Inside a palletizing arm's gas balancer the rod's inner end needs guiding and must not leave the barrel. Gas acts on the rod alone, so both sides of this part stay at one pressure.

- Barrel bore: 80 mm, steel, wetted by oil.
- Rod: 45 mm, ending in a shoulder and a stud M24 × 2 that is 20 long; its first 4 mm are relieved.
- Guide band to be carried: 80 outside, 75 inside, 12 wide, slit.
- Rod speed: up to 0.3 m/s, through gas and some oil.
- At the end of the stroke it may rest on the barrel's end plug with 22 kN.
- Needed: 300 a year.

The part guides and stops, but doesn't seal. Cast iron is turned for it: at 79.2 mm it runs 0.4 mm clear of the bore, and if the band wears out, oiled iron slides on steel without seizing.

The band lies in a groove 12.2 wide and 75 across, in the middle of the 24 mm length, with a land on each side to hold it.

Four 8 mm holes at 30 mm radius let gas and oil through. At 0.3 m/s the 3,436 mm² beside the rod drives oil through their 201 mm² at 5 m/s. That costs about 0.3 bar, or 0.1 kN, which the arm doesn't notice.

The thread runs right through and screws against the rod's shoulder. Its 16 engaged millimetres carry the 22 kN with about 40 MPa of shear.

The part in FreeCAD (millimetres):

```python
"""Balancer piston."""

import math
import FreeCAD as App
import Part
from FreeCAD import Vector


def polar(radius, angle):
    return (radius * math.cos(math.radians(angle)), radius * math.sin(math.radians(angle)))


def circle_of(radius, count):
    return [polar(radius, 360 * k / count) for k in range(count)]


def rims(shape, diameter):
    """The circular edges of a diameter."""
    return [e for e in shape.Edges if isinstance(e.Curve, Part.Circle) and abs(e.Curve.Radius - diameter / 2) < 0.001]


GUIDE_BAND = (75, 12)
STUD = 24
BARREL_BORE = 80
PISTON_LENGTH = 24
PISTON, BAND_GROOVE = BARREL_BORE - 0.8, ((PISTON_LENGTH - GUIDE_BAND[1]) / 2 - 0.1, (PISTON_LENGTH + GUIDE_BAND[1]) / 2 + 0.1)


def make_balancer_piston():
    """Guides the rod on its band and stops it; gas and oil pass through."""
    part = Part.makeCylinder(PISTON / 2, PISTON_LENGTH)
    part = part.cut(Part.makeCylinder(STUD / 2, PISTON_LENGTH + 2, Vector(0, 0, -1)))
    part = part.makeChamfer(1, rims(part, PISTON))
    part = part.makeChamfer(0.5, rims(part, STUD))

    # groove for the guide band
    width = BAND_GROOVE[1] - BAND_GROOVE[0]
    base = Vector(0, 0, BAND_GROOVE[0])
    groove = Part.makeCylinder(PISTON / 2 + 1, width, base).cut(Part.makeCylinder(GUIDE_BAND[0] / 2, width, base))

    # gas passages
    passages = [Part.makeCylinder(8 / 2, PISTON_LENGTH + 2, Vector(x, y, -1)) for x, y in circle_of(30, 4)]

    return part.cut([groove] + passages)


result = make_balancer_piston()
Part.show(result)
```
